Background: in a drinking tube's shutoff, a stem turns inside a barrel. This pad rides on the stem and seals the barrel's inlet when the stem is turned to "shut".

Requirements:
- It is held in a pocket of the stem without glue. The pocket's floor is curved to a 4.8 mm radius about the stem's axis. Its outline has round ends, 8.2 mm along the axis and 7.7 mm across, and it is 1.2 mm deep.
- It seals against the barrel's bore, 6.13 mm in radius at that height.
- The inlet is a 4.2 mm hole centred in a shallow dish, 5.7 mm along the axis, 4.9 mm across and 0.15 mm deep. The pad must seal round the dish.
- It holds 0.2 bar, and slides across the dish at every quarter turn without being cut or making the stem stiff.
- Cold drinks, 0 to 50 °C; grease is allowed.
- 100,000 a year.

Between pocket floor and bore there is 1.33 mm. I make the pad 1.65 mm thick, so it is squeezed by 20%, enough to seal at 0.2 bar on a drafted bore.

A solid block of silicone squeezed in a closed pocket has nowhere to go and would turn stiffly. So only a rim 1.2 mm wide is full height. The middle is a web 0.7 mm thick, and the hollow above it gives the rubber room to bulge.

The rim encloses 6.0 × 5.5 mm, just outside the 5.7 × 4.9 mm dish, so it lands on plain bore all round. Its edges are rounded by 0.5 mm to ride over the dish without catching.

The outline is 8.4 × 7.9 mm, 0.1 mm larger than the pocket on every side, so it stays in by its own grip. It is compression moulded in silicone and greased at assembly.

The model, in FreeCAD:

```python
"""Shutoff pad. Greased, and pressed into its pocket. The quarter turn lays its rounded rim round the inlet; the hollow middle is the rubber's room to bulge."""

import math

import FreeCAD as App
import Part
from FreeCAD import Vector

PLAY = 0.2
BARREL_D = 15.6
PAD_W = 7.9
PAD_H = 8.4
PAD_T = 1.65
PAD_RIM = 1.2
PAD_ROUND = 0.5
PAD_WEB = 0.7
PAD_SEAT_R = 4.8


def saddle(seat_r, t, rim=0):
    """The pad's outline, less a rim, curved round the stem's -y side."""
    r = PAD_W / 2 - rim
    z = (PAD_H - PAD_W) / 2
    wire = Part.Wire([
        Part.LineSegment(Vector(r, 0, -z), Vector(r, 0, z)).toShape(),
        Part.Arc(Vector(r, 0, z), Vector(0, 0, z + r), Vector(-r, 0, z)).toShape(),
        Part.LineSegment(Vector(-r, 0, z), Vector(-r, 0, -z)).toShape(),
        Part.Arc(Vector(-r, 0, -z), Vector(0, 0, -z - r), Vector(r, 0, -z)).toShape(),
    ])
    outline = Part.Face(wire).extrude(Vector(0, -BARREL_D, 0))
    base = Vector(0, 0, -PAD_H)
    ring = Part.makeCylinder(seat_r + t, 2 * PAD_H, base).cut(
        Part.makeCylinder(seat_r, 2 * PAD_H, base)
    )
    return ring.common(outline)


def on_outer_face(edge):
    """Whether both ends of an edge lie on the pad's outer face."""
    return all(
        math.hypot(v.X, v.Y) > PAD_SEAT_R + PAD_WEB + PLAY
        for v in edge.Vertexes
    )


pad = saddle(PAD_SEAT_R, PAD_T).cut(saddle(PAD_SEAT_R + PAD_WEB, PAD_T, PAD_RIM))
pad = pad.makeFillet(PAD_ROUND, [e for e in pad.Edges if on_outer_face(e)])

result = pad
Part.show(result)
```
